Where an actuator's guide tube enters its cast housing, screws and a machined socket would collect dirt and catch cloth; this part covers them and carries no load beyond knocks and wiping. Along the tube from the drive's rear pin, the housing's nose ends at 122 mm, its round neck of 55 mm diameter at 130 mm and its 50 mm square socket at 143 mm, and the tube that leaves it is 43 mm square with 9 mm corners. Two ears on the housing, with front faces at 130.6 mm, have 3.2 mm holes 23.4 mm to each side of the axis and 23.4 mm below it, for 2.9 x 9.5 tapping screws driven from behind. It slides on over the tube, shows no fasteners from the front, and is needed 20,000 times a year.

This is a shell with one open end, so it is moulded in PC-ABS and drawn off toward the tube, with 1° of draft. It is 62 mm square with a 2 mm wall. The 58 mm inside passes the 55 mm neck with about 1.4 mm to spare and leaves room in the corners for two screw bosses.

It reaches from 124.5 to 145.5 mm, so it starts just ahead of the nose and closes in front of the socket. The front wall has a 43.4 mm square window, 0.2 mm clear of the tube on each side.

The 6 mm bosses stand on the ears' front faces and have 2.4 mm pilot holes for the tapping screws. Since these come from behind, the front stays plain. The front edge is rounded to 2.6 mm so that cloth slides off.

CAD program (CadQuery, mm):

```python
"""Collar."""

import math
import cadquery as cq

DRAFT = 1
COLLAR_SCREW, COLLAR_EAR = 23.4, (127.6, 130.6)  # two screws hold the collar's lower corners from behind
TUBE = 43
TUBE_R = 9
COLLAR, COLLAR_R, COLLAR_START, COLLAR_END, COLLAR_WALL = 62, 13.5, 124.5, 145.5, 2


def lean(length, angle=DRAFT):
    return abs(length) * math.tan(math.radians(angle))


def peg(at, d, length, draft):
    """A round boss or hole that starts d wide and narrows by its draft."""
    return cq.Solid.makeCone(d / 2, d / 2 - lean(length, draft), length, cq.Vector(*at), cq.Vector(1, 0, 0))


def rounded(size, radius):
    return cq.Sketch().rect(size, size).vertices().fillet(radius).reset()


def square(size, radius, x0, x1, draft=0.0):
    """A rounded square about the rod's axis from x0 to x1, which narrows by its draft."""
    inset = lean(x1 - x0, draft)
    start = rounded(size, radius)
    end = rounded(size - 2 * inset, radius - inset).moved(cq.Location(cq.Vector(0, 0, x1 - x0)))
    return cq.Workplane("YZ").workplane(offset=x0).placeSketch(start, end).loft(ruled=True)


def collar_body(inset):
    """The collar's skin, or the room that lies inset inside it."""
    return (
        square(COLLAR - 2 * inset, COLLAR_R - inset, COLLAR_START - bool(inset), COLLAR_END - inset, DRAFT)
        .faces(">X")
        .edges()
        .fillet(2.6 - inset)
    )


collar = collar_body(0).cut(collar_body(COLLAR_WALL))
for side in (-1, 1):
    at = (COLLAR_EAR[1], side * COLLAR_SCREW, -COLLAR_SCREW)
    collar = collar.union(cq.Workplane(obj=peg(at, 6, COLLAR_END - 1.5 - at[0], -0.5)))
    collar = collar.cut(cq.Workplane(obj=peg(at, 2.4, COLLAR_END - COLLAR_WALL - at[0], 0.5)))
collar = collar.cut(square(TUBE + 0.4, TUBE_R + 0.2, COLLAR_END - COLLAR_WALL - 0.1, COLLAR_END + 1))

result = collar
```
